A steel guard covers the gap between a turning ring and its frame, and this lug holds one of its screws. Datums are the ring's axis and middle plane. The frame member here is a channel that opens toward the ring: the inside of its web is 941 mm from the axis and its flange tips are at 875 mm. The guard's back lies 33 mm from the middle plane. Its M6 × 12 screw, through 4 mm of guard, sits 846 mm out and 310 mm to one side. The ring's tyre turns at 850 mm radius, only 5.3 mm behind the guard, so a man leaning with 500 N on this point must not push the guard onto it. 480 are needed a year.

At the guard's level the nearest steel of the frame is the web of the channel, 95 from the screw, so the lug is a cantilever welded there. A plain flat bar is enough: S235, 30 wide and 10 thick, sawn to 105, which leaves 10 beyond the thread.

Stiffness sets the thickness. Under 500 N the tip gives 500 × 95³ / (3 × 210,000 × 2,500) = 0.27 mm, far less than the 5.3 gap. A 5 mm bar would give eight times as much, over 2 mm, and see 380 MPa, above its yield. At 10 mm the stress at the weld is 500 × 95 / 500 = 95 MPa.

The screw reaches 8 mm into the thread, so 10 mm of bar holds it without a nut. The lug's nearest corner stays 886 from the axis, clear of the tyre. The thread is tapped on the welded frame, with the guard as template.

The part in OpenSCAD (millimetres):

```openscad
// Guard lug. The origin is its thread; the +X end is welded into the channel.

$fn = 96;

FRAME = 1900;
HALF = FRAME / 2;
CHANNEL_T = 9;
GUARD_SCREW_R = 846;
GUARD_LUG_L = 105;
GUARD_LUG_W = 30;
GUARD_LUG_T = 10;

eps = 0.01;

module lug() {
    difference() {
        translate([HALF - CHANNEL_T - GUARD_SCREW_R - GUARD_LUG_L, -GUARD_LUG_W / 2, -GUARD_LUG_T])
            cube([GUARD_LUG_L, GUARD_LUG_W, GUARD_LUG_T]);
        translate([0, 0, -GUARD_LUG_T - eps])
            cylinder(h = GUARD_LUG_T + 2 * eps, r = 6 / 2);
    }
}

lug();
```
